Seal the seam between two die-cast halves of a small actuator's case. It is opened for service and must close tight again.

- The seam's outer edge runs through (-17, 0), (31, 0), (60, 69), (60, 204) and (-17, 204) mm, with 4 mm corner radii.
- The groove's centre line lies 1.8 mm inside that edge. The groove is 2 mm wide and 2.2 mm deep, cut in one half; along the sides a tongue on the other half forms its inner wall.
- The other half closes it with a flat face. The milled faces meet metal to metal, drawn down by seven M3 screws.
- High-pressure hot washing at rest, -20 to +65 °C.
- 4,000 a year, plus spares.

The groove fixes the path, so the choices are material and section. Silicone stays soft at -20 °C and stands hot washing. The ring is moulded endless, because a glued joint would be the first place to leak.

The section is 1.4 mm wide and 2.8 mm high. When the faces meet, the height drops to 2.2 mm, a squeeze of 0.6 mm or 21%. Rubber does not compress, so it needs room to spread: the section's 3.6 mm² fills 82% of the groove's 4.4 mm². A ring as wide as the groove would overfill it and hold the faces apart.

The edges are rounded by 0.6 mm, which eases the ring into the groove. The mould parts at half height, so the flash line lies on the sides and not on the two sealing faces. The ring has the groove's own outline, but along the sides nothing holds it from within until the tongue enters, and a ring that bows inward there would be pinched. So it is pressed against the groove's outer wall with a few dabs of a grease that does not swell silicone before the case is closed.

CAD program (FreeCAD, mm):

```python
"""Case gasket. Squeezed by 0.6 mm, a fifth, when the milled seam faces meet; it then fills 82% of its groove."""

from math import atan, cos, tan
import FreeCAD as App
import Part
from FreeCAD import Vector

CASE_L = 204
CASE_LEFT = -17
CASE_RIGHT = 60
NOSE_RIGHT = 31
SLANT_L = 69
CASE_R = 4
GROOVE_INSET = 1.8
SEAL_W = 1.4
SEAL_H = 2.8


def case_outline(inset, height):
    lean = atan((CASE_RIGHT - NOSE_RIGHT) / SLANT_L)
    front, rear = inset, CASE_L - inset
    left, right, slant = CASE_LEFT + inset, CASE_RIGHT - inset, NOSE_RIGHT - inset / cos(lean)
    points = [
        Vector(left, front, 0),
        Vector(slant + front * tan(lean), front, 0),
        Vector(right, (right - slant) / tan(lean), 0),
        Vector(right, rear, 0),
        Vector(left, rear, 0),
    ]
    outline = Part.Face(Part.makePolygon(points + points[:1])).extrude(Vector(0, 0, height))
    corners = [e for e in outline.Edges if abs(e.CenterOfMass.z - height / 2) < height / 4]
    return outline.makeFillet(CASE_R - inset, corners)


def seal_outline(width, height):
    outer = case_outline(GROOVE_INSET - width / 2, height)
    inner = case_outline(GROOVE_INSET + width / 2, height)
    return outer.cut(inner)


part = seal_outline(SEAL_W, SEAL_H)
rims = [e for e in part.Edges if abs(e.CenterOfMass.z - SEAL_H / 2) > SEAL_H / 4]
part = part.makeFillet(SEAL_W / 2 - 0.1, rims)

result = part
Part.show(result)
```
